A lathe's tool turret is locked by three toothed rings. One sits on the turning shaft, one on the housing, and a third presses down on both with 143 kN. The first two must have their teeth at the same height, but castings, bearings and rings all add their errors. This part takes up the difference.

- It lies on the shaft between a shoulder facing up, 156 mm in diameter, and the inner ring of a taper roller bearing, 140 × 190 × 32 mm.
- The shaft is 140.03 mm in diameter there. The space between shoulder and bearing is nominally 5 mm high.
- The housing's bore round it is 190 mm.
- The bearing's place in the housing is fixed, so this part's height sets how low the shaft hangs.
- It carries the bearings' preload and turns with the shaft, at 20 rpm at most.
- The height is settled once, when each turret is built. 20 turrets a year.

Holding every part of the chain to a few hundredths would be dear. One simple ring, ground to the height measured on each turret, corrects them all together.

If the shaft's teeth stood high, the clamp would push the shaft into its bearings. If they stood low, the clamp would seat on the housing's ring and hold the disc badly. A thinner ring lets the shaft sit higher, so grinding raises the teeth, and the fitter approaches the right level from below.

The ring is made 6 mm high, with a 140.1 mm bore. That is 0.07 mm over the shaft, so it slips on and off for measuring. The outside is 158 mm: it covers the whole 156 mm shoulder and stays 16 mm clear of the housing.

A blank of 5 mm, the nominal finished height, has no stock for grinding, and a turret whose teeth stand high with it needs a thicker ring. The 6 mm blank leaves 1 mm for errors of some tenths; the ring is then ground to the height measured, and its ground edges are chamfered again.

C45 is enough for a part that is only squeezed between two flat faces. It is turned, then ground, since faces out of parallel would tilt the bearing. The edges have 0.5 mm chamfers.

The part in OpenSCAD (millimetres):

```openscad
// Fitting ring.

$fn = 360;

TURRET_BEARING = [140, 190, 32];
FITTING_RING = [TURRET_BEARING[0] + 0.1, 158, 5];  // under the lower bearing; it is ground to bring the rotating teeth level with the fixed ones
GRINDING_STOCK = 1;  // the blank's height over the nominal finished one

// A ring about z with all its corners chamfered; bore and outside are diameters.
module make_ring(bore, outside, height, edge = 0.5) {
    ri = bore / 2;
    ro = outside / 2;
    rotate_extrude()
        polygon([
            [ri + edge, 0],
            [ro - edge, 0],
            [ro, edge],
            [ro, height - edge],
            [ro - edge, height],
            [ri + edge, height],
            [ri, height - edge],
            [ri, edge]
        ]);
}

make_ring(FITTING_RING[0], FITTING_RING[1], FITTING_RING[2] + GRINDING_STOCK);
```
